Please design the floor of a control box that sits on a carriage chassis. Zero is the chassis centre, x across and y along.

The chassis top is 122 × 190 mm, with walls 10 mm thick and a sponge gasket on them. On the +x side, bosses fill its two inner corners beyond x 43 and y ±70, level with the walls and under the same gasket. M4 screws enter it from above at (-54, ±87). Two more M4 screws come up through the chassis at (49, -76) and (47, 85), and must find a thread in your part, because the box goes on shut. A hood of 1.5 mm steel stands on it, over x -40 to 60 and y -90 to 94, and becomes one unit with it.

The travel drive pokes up through it, over x -8 to 34 and y -85 to 80. A circuit board needs four supports at x -21 and 41, y -34 and 66. Two 3 mm leads with plugs come up at (-30.5, -20) and (-30.5, 55). Dust must stay out. We build 200 a year.

Because the hood becomes one unit with the floor, I choose the same weldable steel, DC01, and laser-cut it flat with no bends. It is 3.04 mm thick, since only four fixings press it onto the gasket.

The outline follows the chassis. One opening, 44 × 172.5 mm, clears the drive by 1 mm on each side and still leaves a sealing rim of at least 8 mm at the ends.

The screws at x -54 lie outside the hood, so they pass through plain 4.5 mm holes. The other two fixings end under the hood, where no spanner reaches, so 5.4 mm holes take pressed-in M4 nuts. Four 4.2 mm holes take pressed standoffs for the board. The leads pass through 11 mm holes, large enough for their plugs, and slit grommets close these afterwards.

The model, in build123d:

```python
"""Deck."""

from build123d import *

UP = (0, 0, 1)
DOWN = (0, 0, -1)
SIDES = (-1, 1)
BASE = (Align.CENTER, Align.CENTER, Align.MIN)
CLEAR = {3: 3.4, 4: 4.5, 5: 5.5, 6: 6.6, 8: 9}
CHASSIS_X = 61
CHASSIS_Y = 95
WALL = 10
INNER_Y = CHASSIS_Y - WALL
DECK_SCREWS = [(-54, s * 87) for s in SIDES]
DECK_BOLTS = [(49, -76), (47, 85)]
DECK_T = 3.04
DECK_GROMMETS = [(-30.5, -20), (-30.5, 55)]  # for the end switches' leads
DRIVE_X = 13
MAIN_POSTS = [(x, y) for x in (-21, 41) for y in (-34, 66)]


def frame(origin, z=UP, x=None):
    """A place with its z, and if need be its x, along the given ways."""
    return Plane(origin, x_dir=x, z_dir=z).location


def outline(*corners, on=Plane.XY):
    """A sketch through corners (a, b); a third number is a radius there, or a chamfer if it is negative."""
    if sum(p[0] * q[1] - p[1] * q[0] for p, q in zip(corners, corners[1:] + corners[:1])) < 0:
        corners = corners[::-1]
    with BuildSketch(on) as sketch:
        Polygon(*[c[:2] for c in corners], align=None)
        for a, b, size in (c for c in corners if len(c) == 3):
            corner = sketch.vertices().sort_by_distance((a, b, 0))[0]
            fillet(corner, size) if size > 0 else chamfer(corner, -size)
    return sketch.sketch


def oblong(a0, a1, b0, b1, r=0, on=Plane.XY):
    return outline(*[(a, b, r) if r else (a, b) for a, b in ((a0, b0), (a1, b0), (a1, b1), (a0, b1))], on=on)


def rod(points, way, d, length, mode=Mode.ADD):
    with Locations(*[frame(p, way) for p in points]):
        Cylinder(d / 2, length, align=BASE, mode=mode)


def cone(points, way, d0, d1, length):
    with Locations(*[frame(p, way) for p in points]):
        Cone(d0 / 2, d1 / 2, length, align=BASE, mode=Mode.SUBTRACT)


def deeper(points, way, depth):
    return [Vector(p) + Vector(way) * depth for p in points]


def reamed(points, way, d, depth, blind=False):
    rod(points, way, d, depth, Mode.SUBTRACT)
    if blind:
        rod(points, way, d - 0.2, depth + 1, Mode.SUBTRACT)
        cone(deeper(points, way, depth + 1), way, d - 0.2, 0, 0.3 * (d - 0.2))


def footprint(z):
    return oblong(-CHASSIS_X, CHASSIS_X, -CHASSIS_Y, CHASSIS_Y, 3, Plane.XY.offset(z))


with BuildPart() as part:
    extrude(footprint(0), DECK_T)
    extrude(oblong(DRIVE_X - 22, DRIVE_X + 22, -INNER_Y - 0.5, INNER_Y + 2, 2), DECK_T, mode=Mode.SUBTRACT)  # room for the travel drive
    rod([(x, y, 0) for x, y in DECK_SCREWS], UP, CLEAR[4], DECK_T, Mode.SUBTRACT)
    rod([(x, y, 0) for x, y in DECK_GROMMETS], UP, 11, DECK_T, Mode.SUBTRACT)
    reamed([(x, y, DECK_T) for x, y in MAIN_POSTS], DOWN, 4.2, DECK_T)
    reamed([(x, y, DECK_T) for x, y in DECK_BOLTS], DOWN, 5.4, DECK_T)  # for clinch nuts

result = part.part
```
